Two gas springs hold up the 50 kg lid of a barn robot. This part hangs under the lid and carries the upper end of one spring.

- Datum: the axis of the spring's stud, which lies across the robot, 45 mm below the lid's flat underside.
- The stud screws in with an M8 thread 10 mm long, up to its collar. The spring's middle plane is 13.5 mm from the face under the collar. Its tube is 22 mm in diameter.
- The lid is 3 mm sheet. Cross ribs on it, 40 mm deep with 4 mm corners, begin 50 mm behind the axis and 125 mm ahead of it.
- From the collar's face outward there are 17 mm of room to the lid's seal.
- Load: about 700 N along the spring with the lid shut, pushing forward and 23° upward, and turning as it opens, until the spring lies 9° from the lid.
- Needed: 240 a year.

700 N is a small load for a steel plate, but the lid is only 3 mm thick and the spring pushes off-centre. What matters is to spread the load where the lug meets the sheet. I let the plate flare from 32 mm wide at its lower end to 112 mm at the lid, from 42 mm behind the axis to 70 mm ahead. That nearly fills the space up to the rear rib.

The thickness comes from the stud: 10 mm gives its whole thread a grip. The spring's offset then loads the root with about 13 N m. With the lid shut, 5 N m of it bends the plate sideways and 12 N m twists it, together some 7 MPa.

It is laser-cut from S235, and the M8 hole is tapped in a jig. The free end has 10 mm corners and reaches 15 mm below the axis.

The rear rib sets how far the lug hangs down. With the hole only 42 mm below the lid, the spring's tube runs about 0.3 mm into the rib's lower edge when the lid is fully open. So the hole is 45 mm and the free end 60 mm below the lid, which leaves about 2 mm between tube and rib.

CAD program (OpenSCAD, mm):

```openscad
// Strut lug.

$fn = 96;

LID_TOP = 460;
LID_T = 3;
LID_UNDER = LID_TOP - LID_T;
STRUT_HEAD = [0, 130, 412];  // low enough for the spring's tube to clear the rear rib with the lid open
STRUT_LUG_T = 10;

eps = 0.01;
top = LID_UNDER - STRUT_HEAD.z;
foot_x = 16;
foot_y = -15;
foot_r = 10;
top_left = -42;
top_right = 70;

// How far a foot corner's arc starts from the corner, for a side that leans out by run.
function setback(run) = foot_r * tan(atan2(top - foot_y, run) / 2);

module outline() {
    hull() {
        translate([-foot_x + setback(-foot_x - top_left), foot_y + foot_r])
            circle(foot_r);
        translate([foot_x - setback(top_right - foot_x), foot_y + foot_r])
            circle(foot_r);
        // the upper corners stay sharp
        polygon([[0, 0], [top_right, top], [top_left, top]]);
    }
}

difference() {
    linear_extrude(STRUT_LUG_T)
        outline();
    translate([0, 0, -eps])
        cylinder(d = 8, h = STRUT_LUG_T + 2 * eps);
}
```
